The adjusting screw of a pair of locking pliers runs in this part, at the rear end of a handle made of 1.9 mm sheet.
- The screw is M10 × 1.5. With the jaws shut, its tip stands 29 mm ahead of this part and takes the clamping thrust, which pushes screw and bush backward out of the handle with 3.7 kN.
- The handle's end is a tube with a 15.08 mm bore. It covers the front 9 mm of this part, and its rim can still be worked after the part is in.
- With the jaws shut, the screw's knob stands 28 mm behind this part's front face. It must be able to come at least 5 mm closer.
- Handle and bush are later hardened and plated together.
- 300,000 a year.

The thrust tries to push the bush straight out of the tube, so it shouldn't hang on a brazed skin alone. A groove 3 mm wide and 1 mm deep ends where the tube ends, and the rim is rolled down into it. The groove's shoulder then bears with about 3,700 / 42 = 88 MPa, even with the braze left out.

The outside is 15 mm, a 0.04 mm braze gap inside the tube. That leaves 2.5 mm of wall over the thread and 1.5 mm at the groove.

At 20.5 mm long, the bush has more than 13 turns of thread to steady a screw that reaches far ahead of it, and 7.4 mm is left between bush and knob. Both ends are chamfered 0.6 mm.

The shape is close to a nut, so it is cold formed from 23MnB4 and the groove is rolled. Tapping waits until after brazing, which keeps braze out of the thread.

CAD program (CadQuery, mm):

```python
"""Threaded bush."""

import cadquery as cq

THREAD = 10
COLLAR = 15
NECK = 132.5
COLLAR_END = 144
COLLAR_CHAMFER = 0.6
BUSH_FRONT, GROOVE, GROOVE_WIDTH = 123.5, 13, 3
BUSH_LENGTH = COLLAR_END - BUSH_FRONT

groove = (
    cq.Workplane("XY")
    .workplane(offset=NECK - BUSH_FRONT)
    .circle(COLLAR)
    .circle(GROOVE / 2)
    .extrude(-GROOVE_WIDTH)
)

result = (
    cq.Workplane("XY")
    .circle(COLLAR / 2)
    .extrude(BUSH_LENGTH)
    .edges("%CIRCLE")
    .chamfer(COLLAR_CHAMFER)
    .cut(groove)
    .faces(">Z")
    .workplane()
    .hole(THREAD)
)
```
